On top of a robot's forearm the user plugs in a network line and two air hoses. This part carries those connections and closes the casting to IP67.

- It lies in a recess of 117 × 39 mm with 6.5 mm corners, on a foam gasket. Datum: the recess's centre, x forward.
- Under it the casting is open over 62 × 20 mm, centred at x 17.
- Six M3 threads in the casting at (±53, ±14.5) and (0, ±14.5).
- Network socket: body 12 mm across through the part, flange 31 × 20 mm with its long side along x, two M3 screws 24 mm apart, sealed by an O-ring under the flange. The screws stand outside the O-ring; they go in with thread locker, which also seals their holes where these run through.
- Two push-in air fittings: M5 thread 4 mm long, 9 mm hexagon.
- Hand forces from plugging only. 1,500 a year.

Everything here is flat, so a laser-cut plate does the job. I take 6061-T6 aluminium, which stands the wet surroundings bare. At 4 mm thick it gives the M5 fittings five turns of thread and the socket's M3 screws, which go 3 mm in, six, so no nuts are needed behind it.

The plate is 116 × 38 mm, which leaves 0.5 mm all round in the recess. All three connections must lie over the opening, from x −14 to 48. The socket goes at x 4 through a 13 mm hole, and the fittings at x 28 and 41. That leaves at least 3 mm from the socket's flange to the first hexagon's corner and 2.6 mm between the two hexagons.

The six screw holes are 3.4 mm. The middle pair halves the long sides to 53 mm between screws, which keeps the gasket evenly pressed, and their heads clear the socket's flange by 1.7 mm.

CAD program (OpenSCAD, mm):

```openscad
// Port plate.

$fn = 96;

CLEARANCE = 3.4;  // M3
PORT_SIZE = [116, 38];

function corners(u, v) = [[-u, -v], [u, -v], [u, v], [-u, v]];

// A rectangle with round corners.
module oblong(wide, high, r) {
    offset(r) square([wide - 2 * r, high - 2 * r], center = true);
}

module holes(d, points) {
    for (p = points) translate(p) circle(d = d);
}

PORT_SCREWS = [each corners(53, 14.5), [0, 14.5], [0, -14.5]];
PANEL = 4;
USER_SCREWS = [[-12, 0], [12, 0]];
PORT_USER_AT = [4, 0];
PORT_AIR_AT = [[28, 0], [41, 0]];

linear_extrude(PANEL)
    difference() {
        oblong(PORT_SIZE[0], PORT_SIZE[1], 6);
        holes(13, [PORT_USER_AT]);
        // air fittings
        holes(5, PORT_AIR_AT);
        // socket screws
        translate(PORT_USER_AT) holes(3, USER_SCREWS);
        // screw holes
        holes(CLEARANCE, PORT_SCREWS);
    }
```
